- Holds the last two motors of a humanoid's right arm: one pitches the wrist, the next rolls the hand.
- Datum: the pitch axis, z; y toward the hand. The roll axis runs along x at y = 62.
- Motors: both 50 mm across and 50 long behind their front faces, which lie at z = 22 and x = 22. Each has a 36 mm pilot, four M2.5 threads on a 43 mm circle and two 2.5 mm dowels on 41.5.
- Forks straddle both motors. Their cheeks lie 28 mm from the centre on the output side and 29 on the other. Their bases pass 38 mm from the pitch axis and 53 from the roll axis. Closer in, a 2 mm cable crosses the first fork 32 mm from the pitch axis, and a cuff in the second comes to 31.5 from the roll axis. Each joint turns ±60°.
- A 2 mm cable runs from the first motor's rear to the second's.
- Load: 14 N m at either joint.
- Make 200 a year; the arm should stay light.

The two axes must stand square to each other and 62 mm apart, so both seats belong in one piece. It is milled from 6061 from four sides, which lets each motor's bore and seat be cut along its own axis.

The body is two crossed barrels, 54 mm across. Round the motors' 50.5 mm bores that leaves walls of 1.75 mm, which keeps it light. Between the bores stands a web 11.5 mm thick that carries the load from one joint to the other.

At each output side a floor 5 mm thick has the pilot's bore, dowel holes and sunk screw heads. It ends 27 mm from the centre, 1 mm short of the fork's cheek. The rounded ends pass the forks' bases with 10.8 mm and more to spare, but the cable in the first fork with only 3.8. The second fork's cuff clears the body by 2.5 mm at full turn.

Two slots, 12 mm wide, cut through the web from the two motors' rear sides, so the cable can be threaded in at one and out at the other, before its plug is fitted. The front has four grooves, 0.8 mm deep; beside the first motor's bore they leave only 1.0 mm of wall.

The model, in CadQuery:

```python
"""Wrist link right."""

import cadquery as cq

WRIST = 62
SLIP = 0.05
LEAD_IN = 0.5
DOWEL_PLAY = 0.03  # in the holes for two dowels that stand across a pilot: it takes up the scatter of their distance
WRIST_HALF = 27

# the small module
D = 50  # housing
SEAT = 5  # thickness of the link's plate that it is screwed to
PILOT = 36
BACK = -50
GRIP = 2.3
MOUNT_PCD = 43
PIN, PIN_PCD = 2.5, 41.5
HOLE, COUNTERBORE = 2.9, 5


def oblong(u0, u1, v0, v1, radius):
    return (
        cq.Sketch()
        .push([((u0 + u1) / 2, (v0 + v1) / 2)])
        .rect(u1 - u0, v1 - v0)
        .reset()
        .vertices()
        .fillet(radius)
    )


def prism(sketch, z0, z1):
    return cq.Workplane("XY", origin=(0, 0, z0)).placeSketch(sketch).extrude(z1 - z0)


def along_x(sketch, x0, x1):
    """Extrudes a sketch in y and z."""
    return cq.Workplane("YZ", origin=(x0, 0, 0)).placeSketch(sketch).extrude(x1 - x0)


def module_seat(body, plane):
    """Room for the module, and pilot bore, dowel holes and counterbored holes in the plate that carries it."""
    inside = cq.Workplane(plane)
    outside = cq.Workplane(plane).workplane(offset=SEAT)
    pilot = (PILOT + SLIP) / 2
    lead_in = cq.Solid.makeCone(pilot + LEAD_IN, pilot, LEAD_IN, plane.origin, plane.zDir)
    return (
        body
        .cut(inside.circle((D + 0.5) / 2).extrude(BACK - 1))
        .cut(inside.circle(pilot).extrude(SEAT + 0.5))
        .cut(cq.Workplane(obj=lead_in))
        .copyWorkplane(outside)
        .polarArray(MOUNT_PCD / 2, 45, 360, 4)
        .cboreHole(HOLE, COUNTERBORE, SEAT - GRIP, SEAT + 0.5)
        .copyWorkplane(outside)
        .pushPoints([(0, PIN_PCD / 2), (0, -PIN_PCD / 2)])
        .hole(PIN + DOWEL_PLAY, SEAT + 0.5)
    )


r = WRIST_HALF
link = prism(oblong(-r, r, -r, WRIST + 2 * r, r - 0.5), -r, r)
link = link.intersect(along_x(oblong(-2 * r, WRIST + r, -r, r, r - 0.5), -r, r))

for plane in (
    cq.Plane(origin=(0, 0, r - SEAT), xDir=(1, 0, 0), normal=(0, 0, 1)),
    cq.Plane(origin=(r - SEAT, WRIST, 0), xDir=(0, 0, 1), normal=(1, 0, 0)),
):
    link = module_seat(link, plane)

# cable way
link = link.cut(prism(oblong(-6, 6, 0, WRIST - 10, 5.5), -r, 6))
link = link.cut(along_x(oblong(10, WRIST, -6, 6, 5.5), -r, 6))

for z in (-13.5, -4.5, 4.5, 13.5):  # grooves in front
    link = link.cut(along_x(oblong(2, 30, z - 2.2, z + 2.2, 2.1), r - 0.8, r))

result = link
```
